Design the fixed half of a small hinge for a sunglasses temple. It has to hold the temple by friction at any angle and let wear be taken up.

Datum: the pin's axis, at mid-height of the moving knuckle.

- It stands on a flat plate 5.7 mm ahead of the axis. The plate leans 2.3 degrees, its top farther forward.
- Pin: an M1.4 x 0.3 screw from above, 4 mm long under the head and plain for the first 2.65 mm.
- Knuckle: 1.9 mm thick, with an eye of 1.5 mm radius. Inside this part it reaches up to 2.9 mm ahead of the axis. It swings 89 degrees.
- When open, the knuckle's toe presses on this part's outer side, 1.5 mm from the centreline and 3.0 to 4.5 mm ahead of the axis, with 74 N, against the pin.
- Lifting the temple's tip tilts the knuckle with 274 N mm.
- Sweat; 60,000 a year.

A fork holds the pin on both sides of the knuckle. It is nickel silver, sawn from drawn bar and milled, 3 mm wide and 4 mm high, which matches the screw's length.

The slot is 1.93 mm, leaving 0.03 mm beside the bare knuckle. The upper cheek is only 0.8 mm thick and drilled to 1.45 mm, so that the screw can pull it down onto the knuckle; this makes the friction and takes up wear. The lower cheek is 1.27 mm thick and threaded, which gives four pitches.

The slot ends 3 mm ahead of the axis. The knuckle clears it by 0.1 mm, and the toe lands on the solid metal beyond. At the slot's end the two cheeks carry 74 N × 3 mm = 222 N mm over 3.1 mm³, about 72 MPa.

The cheeks' hold against a lifted tip is to be tested. The base is cut at 2.3 degrees to lie flat on the plate for brazing.

The part in OpenSCAD (millimetres):

```openscad
// Hinge.

$fn = 96;

HINGE_SCREW_D = 1.4;
HINGE_SCREW_CLEAR = 1.45;
HINGE_W = 3;
HINGE_H = 4;
HINGE_REACH = 5.7;
HINGE_MITRE = 2.3;
CHEEK_T = 0.8;
SLOT = 1.93;
SLOT_PAST = 3;
HINGE_TOP = SLOT / 2 + CHEEK_T;
HINGE_BOTTOM = HINGE_TOP - HINGE_H;
eps = 0.01;

function mitre_x(z) = HINGE_REACH + z * tan(HINGE_MITRE);

module side() {
    rotate([90, 0, 0])
        linear_extrude(2 * HINGE_W, center = true)
            polygon([
                [-HINGE_W, HINGE_BOTTOM],
                [mitre_x(HINGE_BOTTOM), HINGE_BOTTOM],
                [mitre_x(HINGE_TOP), HINGE_TOP],
                [-HINGE_W, HINGE_TOP]
            ]);
}

module hinge() {
    difference() {
        intersection() {
            translate([0, 0, HINGE_BOTTOM - eps])
                linear_extrude(HINGE_H + 2 * eps)
                    hull()
                        for (x = [0, 2 * HINGE_REACH])
                            translate([x, 0]) circle(d = HINGE_W);
            side();
        }
        cube([2 * SLOT_PAST, 2 * HINGE_W, SLOT], center = true);
        cylinder(h = 2 * HINGE_H, d = HINGE_SCREW_D, center = true);
        cylinder(h = HINGE_H, d = HINGE_SCREW_CLEAR);
    }
}

hinge();
```
